- It closes an opening in a grapple's body. Behind it lie hose nuts that a fitter must reach in the yard.
- The opening lies between two flat ears whose faces spread outward, each at 36 degrees to the middle line. At 233 mm from the slewing axis they are 170 mm apart.
- Heights count from the tine pivots. Below the opening an 8 mm wall leans, its foot inward, 36 degrees from upright. Its square-cut top edge lies at 120 mm on the outside, 238 mm from the axis, and rises to 124.7 mm on the inside, 231.5 mm from the axis; the cover should sit flush above it. A flange's underside is at 365 mm.
- Each ear has an M10 thread at 240 mm height, 19 mm out along the ear from the 233 mm line.
- On one of the two ears a pin's collar, 76 mm in diameter, stands 32 mm into the opening's way out. Its centre is at 195 mm height, 76 mm out along the ear from the same line.
- It keeps scrap off the hoses; no working load. It shakes, gets wet, and must not come loose.
- 600 a year.

Only two threads are available, one in each ear, so the cover brings its own tabs to them. It is one piece of 5 mm S235, laser-cut and painted. The panel is 158 mm wide and 234 mm high. It leaves 5 mm under the flange and beside the ears, but only 2 mm over the wall, whose top edge rises inward. The 11 mm holes let the cover sag by 0.5 mm, so it still clears the wall and its paint, but no weld may stand on that edge. Pulled straight out, one tab would catch on the collar. The fitter draws the cover out 16 mm, shifts it 6 mm away from the collar and 3 mm up, and then it comes free.

Halfway up, a 28 mm wide tab on each side is bent outward by 54 degrees. That is 90 less the ear's 36, so it lies flat on the ear. The inside radius is 6 mm.

The 11 mm holes are drilled after bending, in a jig. An error in the bend then doesn't shift them from the threads.

Five millimetres is a short grip for a bolt, which loses preload easily when it shakes. The flat tabs leave room for a wedge-lock washer under each head.

The part in FreeCAD (millimetres):

```python
"""Body cover."""

from math import cos, radians, sin, tan

import FreeCAD as App
import Part
from FreeCAD import Vector

TINES = 5
TINE_PITCH = 360 / TINES
PIVOT_R = 280
CLEARANCE = {8: 9, 10: 11, 12: 13.5, 16: 17.5, 20: 22}
COVER_T = 5
COVER_SCREW = 10
EAR_IN, EAR_T = 48, 20
EAR_OUT = EAR_IN + EAR_T
WALL_R = 238
HATCH_W, HATCH_FOOT, HATCH_TOP, HATCH_R = 158, 126, 360, 15                  # the covers between the ears
TAB_AT, TAB_W, TAB_BEND_R = Vector(-22, 240, 0), 28, 6


def polar(length, angle):
    return Vector(length * cos(radians(angle)), length * sin(radians(angle)), 0)


def between_ears(radius):
    """Half the width of the gap between two ear pairs, at a distance from the slewing axis."""
    return (radius - EAR_OUT / sin(radians(TINE_PITCH / 2))) * tan(radians(TINE_PITCH / 2))


HATCH_IN = WALL_R - COVER_T
TAB_ANGLE = 90 - TINE_PITCH / 2
TAB_CORNER = Vector(between_ears(HATCH_IN), 0, 0)        # where the cover's inner face meets an ear
TAB_REACH = PIVOT_R + TAB_AT.x - Vector(HATCH_IN, TAB_CORNER.x, 0).dot(polar(1, TINE_PITCH / 2))   # from there to the bolt
TAB_SETBACK = (TAB_BEND_R + COVER_T) * tan(radians(TAB_ANGLE / 2))


def make_tab():
    """The tab on the +x side, from the middle of the cover to its round end."""
    half = TAB_W / 2
    start = TAB_CORNER.x - TAB_SETBACK
    strip = Part.makeBox(start, TAB_W, COVER_T, Vector(0, -half, 0))

    # the bend
    section = Part.Face(Part.makePolygon([
        Vector(start, -half, 0),
        Vector(start, half, 0),
        Vector(start, half, COVER_T),
        Vector(start, -half, COVER_T),
        Vector(start, -half, 0),
    ]))
    bend = section.revolve(Vector(start, 0, COVER_T + TAB_BEND_R), Vector(0, -1, 0), TAB_ANGLE)

    # the flat end with its bolt hole, x running from the corner to the bolt
    a, b = Vector(TAB_SETBACK, -half, 0), Vector(TAB_REACH, -half, 0)
    c, d = Vector(TAB_REACH, half, 0), Vector(TAB_SETBACK, half, 0)
    outline = Part.Wire([
        Part.LineSegment(a, b).toShape(),
        Part.Arc(b, Vector(TAB_REACH + half, 0, 0), c).toShape(),
        Part.LineSegment(c, d).toShape(),
        Part.LineSegment(d, a).toShape(),
    ])
    end = Part.Face(outline).extrude(Vector(0, 0, COVER_T))
    end = end.cut(Part.makeCylinder(CLEARANCE[COVER_SCREW] / 2, COVER_T + 2, Vector(TAB_REACH, 0, -1)))
    place = App.Placement(TAB_CORNER, App.Rotation(Vector(0, -1, 0), TAB_ANGLE))
    end = end.transformed(place.toMatrix())

    return strip.multiFuse([bend, end]).removeSplitter()


def make_body_cover():
    """It comes off for the hose nuts behind it; its two tabs are bolted to the ears.

    The origin is 240 mm above the tine pivots, on the inner face, 233 mm from the slewing axis; y runs up, z outward.
    """
    cover = Part.makeBox(HATCH_W, HATCH_TOP - HATCH_FOOT, COVER_T,
                         Vector(-HATCH_W / 2, HATCH_FOOT - TAB_AT.y, 0))
    corners = [e for e in cover.Edges if abs(e.Length - COVER_T) < 1e-6]
    cover = cover.makeFillet(HATCH_R, corners)
    tab = make_tab()
    return cover.multiFuse([tab, tab.mirror(Vector(0, 0, 0), Vector(1, 0, 0))]).removeSplitter()


result = make_body_cover()
Part.show(result)
```
